Cover for the top of a robot's outer arm, 150 a year, IP64, no steel mould. Datum: elbow axis, x toward the quill, z from the arm's rim.

The rim is Ø142 round the elbow and Ø112 round x 350, joined by tangents. A lip stands 4 mm inside it, 22 mm high; foam on the rim squeezes to 2 mm. Six M6 screws enter from the sides at x 88, 182 and 276, z 13, through Ø8 sleeves with O-rings.

Inside, the elbow motor reaches z 134, the roll motor z 199 at x 113 and the lift motor z 143 at x 224. At x 350 the raised quill's collar reaches z 435, within 28 mm of the centre plane; the parts above it reach z 457, within 24 mm, and the tubes alone z 480, within 7 mm. All this goes back to x 295. Behind it the tubes make a loop from x 193, up to z 278.

Over the elbow a plate with the cable conduit stands on three Ø7.1 posts at (-43, 0) and (0, ±43), its foam at z 248. Cable couplings pass up through a Ø66 opening there. The plate's tail screws to an M8 rivet nut at x 67. The posts must take the conduit's load.

The quill needs height in one narrow place, so I use a low body with its roof 251 mm above the rim and a tower to 488 mm, 76 mm wide and narrowing to 54 mm at its top. Vacuum-formed sheet would thin badly in so deep and narrow a shape. Rotation moulding fills it, needs no steel mould, and HDPE suits it. The wall is nominally 3 mm.

It is moulded as a closed body with a skirt. The router then trims the skirt 2 mm above the rim and opens the roof: Ø66 for the couplings, three 8.5 mm holes round the posts and 11 mm for the rivet nut. The posts pass freely, so the conduit pulls on them and hardly on the plastic.

A moulding this size varies, so it has 1 mm of play on the lip at the sides and more at the ends. The screw holes are 10.4 mm round the Ø8 sleeves. The O-rings alone don't seal over all that play: their 1.5 mm cord fills the 1.2 mm gap only while a hole is within 0.3 mm of its sleeve's centre, and beyond that the hood, as drawn, misses IP64. So I ask the sleeves' designer for an 18 mm flange that stands 2 mm further out, on a closed-cell foam washer 4 mm thick; each sleeve must get both before the hood is made. As the hood shifts 1 mm to either side, the washer's room goes from 1 to 3 mm, so it stays squeezed. It still laps a hole that is 1.2 mm off centre by 2.6 mm, and it ends 2 mm above the trimmed edge. The screws, 16 mm long, keep 8.4 mm of thread in the arm. The O-ring stays, to hold the hood down: without it the hood could rise 1.2 mm, and the rim's foam, 3 mm thick when free, wouldn't fill the 3.2 mm gap. The main outer edges are rounded, which helps the plastic fill them. A bulge stands out behind the elbow.

CAD program (build123d, mm):

```python
"""Hood. x runs from the elbow axis toward the quill; the arm's rim is at z = 461."""

import functools
import math
from build123d import *

LINK = 350  # shoulder to elbow, and elbow to quill
GASKET = 1
COVER_T = 2
PLATE_TOP = GASKET + COVER_T
OUTER_RIM = 461
BARREL_R = 71
NOSE_R = 56
TAPER = math.asin((BARREL_R - NOSE_R) / LINK)
HOOD_SCREW_X, HOOD_SCREW_Z = (88, 182, 276), 474
HOOD_GAP = 2
HOOD_SCREW_HOLE = 10.4  # 1.2 of play round each sleeve, which a foam washer under the sleeve's flange must seal
HOOD_BOTTOM, HOOD_TOP, HOOD_EDGE_R = OUTER_RIM + HOOD_GAP, 712, 7
HOOD_WALL = 3
HOOD_KNEE_X, HOOD_KNEE_R, HOOD_SLOPE = 134, 130, 24.5
BULGE_X, BULGE_HALF, BULGE_Z, BULGE_R, BULGE_BLEND, BULGE_LEAN, BULGE_HEEL_R = -100, 38, 468, 25, 15, 5, 8
BROW_X, BROW_SLOPE = -61, 28
TOWER_TOP, TOWER_R, TOWER_TOP_R, TOWER_EDGE_R, TOWER_BLEND, TOWER_BEND_Z = 949, 38, 27, 17, 9, 800
TOWER_BACK_X, TOWER_BACK_SLOPE, TOWER_CROWN_R, TOWER_SWEEP_R = 276, 75, 76, 150
TOP_PLATE_HALF = 50
TOP_PLATE_END = 90
ROOF_SEAT = HOOD_TOP - PLATE_TOP
TOP_SCREWS, BLANK_X = [(-43, 0), (0, -43), (0, 43)], 67
HOOD_HOLE_D, STANDOFF_HOLE_D = 66, 8.5  # the harness's couplings are drawn up through the large one
RIVET_NUT_D = 11


def polar(r, angle):
    return r * math.cos(math.radians(angle)), r * math.sin(math.radians(angle))


def turned(*points):
    """The solid of revolution about Z of a profile of (radius, z) points."""
    with BuildPart() as part:
        with BuildSketch(Plane.XZ):
            Polygon(*points, align=None)
        revolve(axis=Axis.Z)
    return part.part


def through(d, depth):
    """A plain or tapped hole from z = 0 down, right through."""
    return turned((0, 0), (d / 2, 0), (d / 2, -depth), (0, -depth))


def hull(r1, r2, length=LINK):
    """Two round ends, at x = 0 and x = length, and their tangents."""
    a = 90 - math.degrees(math.asin((r1 - r2) / length))
    (x1, y1), (x2, y2) = polar(r1, a), polar(r2, a)
    with BuildSketch() as plan:
        with BuildLine():
            ThreePointArc((x1, y1), (-r1, 0), (x1, -y1))
            Line((x1, -y1), (length + x2, -y2))
            ThreePointArc((length + x2, -y2), (length + r2, 0), (length + x2, y2))
            Line((length + x2, y2), (x1, y1))
        make_face()
    return plan.sketch


def seam(shape, first, second):
    """The edges of shape along which two joined bodies meet."""
    return [e for e in shape.edges() if all(body.shell().distance_to(e @ t) < 1e-3 for body in (first, second) for t in (0.3, 0.7))]


def side_y(x):
    """Half the outer arm's width at x."""
    return (BARREL_R - x * math.sin(TAPER)) / math.cos(TAPER)


def flank(x, z, side, inset=0):
    """A place on the outer arm's flat side: z points out of it and y up; side -1 is the near one."""
    normal = Vector(math.sin(TAPER), side * math.cos(TAPER), 0)
    return Plane(Vector(x, side * side_y(x), z) - normal * inset, x_dir=Vector(0, 0, 1).cross(normal), z_dir=normal)


def rounded_outline(*corners):
    """A face in the XZ plane through (x, z) corners; a third number rounds that corner."""
    with BuildSketch() as outline:
        Polygon(*[c[:2] for c in corners], align=None)
        for x, z, radius in (c for c in corners if len(c) > 2):
            fillet(outline.vertices().sort_by_distance((x, z, 0))[0], radius)
    return Plane.XZ * outline.sketch


def top_plan(grow=0):
    return hull(TOP_PLATE_HALF + grow, TOP_PLATE_END - BLANK_X + grow, BLANK_X)


@functools.cache
def hood_body(inset=0):
    """The hood as moulded, closed by a skirt that is trimmed off; with an inset, the room inside."""
    floor, top, wide = HOOD_BOTTOM - 16 + inset, HOOD_TOP - inset, BARREL_R + 5
    with BuildPart() as bulge:  # room for the elbow motor's plugs
        back = BULGE_X + inset
        with BuildSketch(Plane.XZ):
            with BuildLine():
                Polyline((back + BULGE_LEAN, HOOD_TOP), (0, HOOD_TOP), (0, BULGE_Z + inset), (back, BULGE_Z + inset), (back, 560))
                TangentArc((back, 560), (back + BULGE_LEAN, HOOD_TOP), tangent=(0, 1))
            make_face()
        extrude(amount=BULGE_HALF - inset, both=True)
        fillet([e for e in bulge.edges() if e.center().X < BULGE_X + 20 and e.bounding_box().size.Z > 20], BULGE_R - inset)
    with BuildPart() as heel:  # what is taken off to round the bulge's lower edge
        with Locations((0, 0, BULGE_Z - 1)):
            Box(2 * wide, 2 * wide, BULGE_HEEL_R + 1 + 0.6 * inset, align=(Align.MAX, Align.CENTER, Align.MIN))
        add(bulge.part.fillet(BULGE_HEEL_R - inset, bulge.edges().group_by(Axis.Z)[0].sort_by(Axis.X)[:-1]), mode=Mode.SUBTRACT)
        extrude(Pos(0, 0, floor) * hull(BARREL_R - inset, NOSE_R - inset), HOOD_TOP - floor, mode=Mode.SUBTRACT)
    with BuildPart() as shell:
        extrude(Pos(0, 0, floor) * hull(BARREL_R - inset, NOSE_R - inset), HOOD_TOP - floor)
        add(bulge.part)
        fillet([e for e in shell.edges().filter_by(Axis.Z) if -BARREL_R < e.center().X < -40], BULGE_BLEND + inset)
        add(heel.part, mode=Mode.SUBTRACT)
        knee = HOOD_KNEE_X - inset * math.tan(math.radians(HOOD_SLOPE / 2))
        brow = BROW_X + inset * math.tan(math.radians(BROW_SLOPE / 2))
        (dx, dz), (bx, bz) = polar(320, -HOOD_SLOPE), polar(60, 180 + BROW_SLOPE)
        side = rounded_outline((brow + bx, floor - 1), (knee + dx, floor - 1), (knee + dx, top + dz), (knee, top, HOOD_KNEE_R - inset), (brow, top, 25 - inset), (brow + bx, top + bz))
        extrude(side, wide, both=True, mode=Mode.INTERSECT)
        roof = [f for f in shell.faces() if f.normal_at().Z > 0.5]
        fillet([e for f in roof for e in f.edges() if sum(e in g.edges() for g in roof) == 1], HOOD_EDGE_R - inset)
    with BuildPart() as tower:  # over the raised quill and the loop of its tubes
        r, foot = TOWER_R - inset, 570
        with BuildSketch(Plane.YZ.offset(LINK)) as half:
            with BuildLine():
                Polyline((TOWER_TOP_R - inset, TOWER_TOP + 1), (0, TOWER_TOP + 1), (0, foot), (r, foot), (r, TOWER_BEND_Z))
                TangentArc((r, TOWER_BEND_Z), (TOWER_TOP_R - inset, TOWER_TOP + 1), tangent=(0, 1))
            make_face()
        revolve(half.sketch.moved(Plane.XY.location), Axis((LINK, 0, 0), (0, 0, 1)), -180)
        extrude([*half.sketch.faces(), *mirror(half.sketch, Plane.XZ, mode=Mode.PRIVATE).faces()], LINK, dir=(-1, 0, 0))
        crown = Vector(TOWER_BACK_X + inset * math.tan(math.radians(TOWER_BACK_SLOPE / 2)), TOWER_TOP - inset)
        sweep_ = crown + Vector(*polar(220 + inset * (math.tan(math.radians(30)) - math.tan(math.radians(TOWER_BACK_SLOPE / 2))), 180 + TOWER_BACK_SLOPE))
        tail = sweep_ + Vector(*polar(170, 180 + 15))
        side = rounded_outline((tail.X, foot), (LINK + wide, foot), (LINK + wide, crown.Y), (crown.X, crown.Y, TOWER_CROWN_R - inset), (sweep_.X, sweep_.Y, TOWER_SWEEP_R + inset), (tail.X, tail.Y))
        extrude(side, wide, both=True, mode=Mode.INTERSECT)
        roof = [f for f in tower.faces() if f.normal_at().Z > 0.2 and abs(f.normal_at().Y) < 0.01 and f.normal_at().X < 0.01]
        fillet([e for f in roof for e in f.edges() if e.bounding_box().size.X > 1], TOWER_EDGE_R - inset)
    with BuildPart() as body:
        add(shell.part)
        add(tower.part)
        fillet(seam(body.part, shell.part, tower.part), TOWER_BLEND + inset)
        loft([Pos(0, 0, ROOF_SEAT - inset + rise) * top_plan(1.5 + inset / 4 + 1.8 * rise) for rise in (0, PLATE_TOP + 0.5)], ruled=True, mode=Mode.SUBTRACT)
    return body.part


with BuildPart() as hood:
    add(hood_body())
    add(hood_body(HOOD_WALL), mode=Mode.SUBTRACT)
    with Locations((-11, 0, BULGE_Z + HOOD_WALL - 2.8)):  # the wall rounds off under the bulge
        r = BARREL_R - HOOD_WALL - 12
        add(turned((0, 0), (r, 0), (r + 3.3, 3.3), (r + 3.3, BULGE_HEEL_R + 2), (0, BULGE_HEEL_R + 2)), mode=Mode.SUBTRACT)
    split(bisect_by=Plane.XY.offset(HOOD_BOTTOM), keep=Keep.TOP)
    with Locations((0, 0, ROOF_SEAT)):  # under the top plate
        add(through(HOOD_HOLE_D, 2 * HOOD_WALL), mode=Mode.SUBTRACT)
        with Locations(*TOP_SCREWS):
            add(through(STANDOFF_HOLE_D, 2 * HOOD_WALL), mode=Mode.SUBTRACT)
        with Locations((BLANK_X, 0)):
            add(through(RIVET_NUT_D, 2 * HOOD_WALL), mode=Mode.SUBTRACT)
    with Locations(*[flank(x, HOOD_SCREW_Z, side).location for side in (-1, 1) for x in HOOD_SCREW_X]):
        add(through(HOOD_SCREW_HOLE, 2 * HOOD_WALL), mode=Mode.SUBTRACT)

result = hood.part
```
